This is the cylindrical wall of a vacuum chamber in which wafers are coated at 1,050 °C. It stands on the chamber floor, our datum, and carries the lid flange, whose underside is 162 mm up and whose bore is 630. A jacket, 654.3 inside, goes over the wall from 15 to 147 up and closes its water side. Water enters through the jacket at 0°, 25 up, and leaves at 180°, 137 up: 12 l/min at 3 bar, for about 6 kW. It has to sweep out trapped air, and no joint may lie between water and vacuum. Inside are hydrogen and ammonia, or 0.001 mbar when pumped down. The lid then presses down with 0.1 MPa × π × (315 mm)² = 31 kN. Plan for 60 a year.

No joint may part water from vacuum, so the wall is one seamless ring with its channels cut from outside. It is 316L, which welds to floor and flange and bears ammonia. The ring is turned, 630 inside and 12 thick, and only the links between channels are milled.

Five grooves, 12 × 6, run round it 28 apart. Links 24 wide join them at opposite sides in turn, so most of the water goes half way round on both sides before it climbs. 0.2 l/s over 2 × 72 mm² would be 1.4 m/s, but the jacket clears the 16 mm lands between the grooves by 0.15 mm. At 1.4 m/s each half turn costs about 3.8 kPa, which would drive 0.14 l/s over a land, so the flows settle with about a third of the water slipping across. The slowest stretch then runs at roughly 0.75 m/s, still above the 0.6 m/s or so that carries air along, and the wider links are no slower.

Behind the grooves 6 mm remains. With water at 0.3 MPa outside and vacuum inside, the hoop stress there is at most 0.4 × 321 / 6 = 21 MPa. The lid adds 31,000 N / 11,990 mm² = 2.6 MPa.

The last 19 mm at each end keeps its full thickness. The jacket can seal on 4 mm of it and still end 15 short of the wall's own end seams.

The model, in CadQuery:

```python
"""Chamber wall."""

import cadquery as cq

BORE_R = 315
WALL_T = 12
WALL_H = 162
WALL_CHANNELS, WALL_CHANNEL_W, CROSSING_W = range(25, 138, 28), 12, 24
CHANNEL_H = 6
WALL_OUT = BORE_R + WALL_T


def tube(inner, outer, height, z=0):
    return cq.Workplane("XY", origin=(0, 0, z)).circle(outer).circle(inner).extrude(height)


wall = tube(BORE_R, WALL_OUT, WALL_H)
for z in WALL_CHANNELS:
    wall = wall.cut(tube(WALL_OUT - CHANNEL_H, WALL_OUT, WALL_CHANNEL_W, z - WALL_CHANNEL_W / 2))

for k, z in enumerate(WALL_CHANNELS):
    if k:  # the water climbs at opposite sides in turn
        crossing = cq.Workplane("XY", origin=(WALL_OUT * (-1) ** k, 0, z - WALL_CHANNELS.step)).box(
            2 * CHANNEL_H, CROSSING_W, WALL_CHANNELS.step, centered=(True, True, False)
        )
        wall = wall.cut(crossing)

result = wall
```
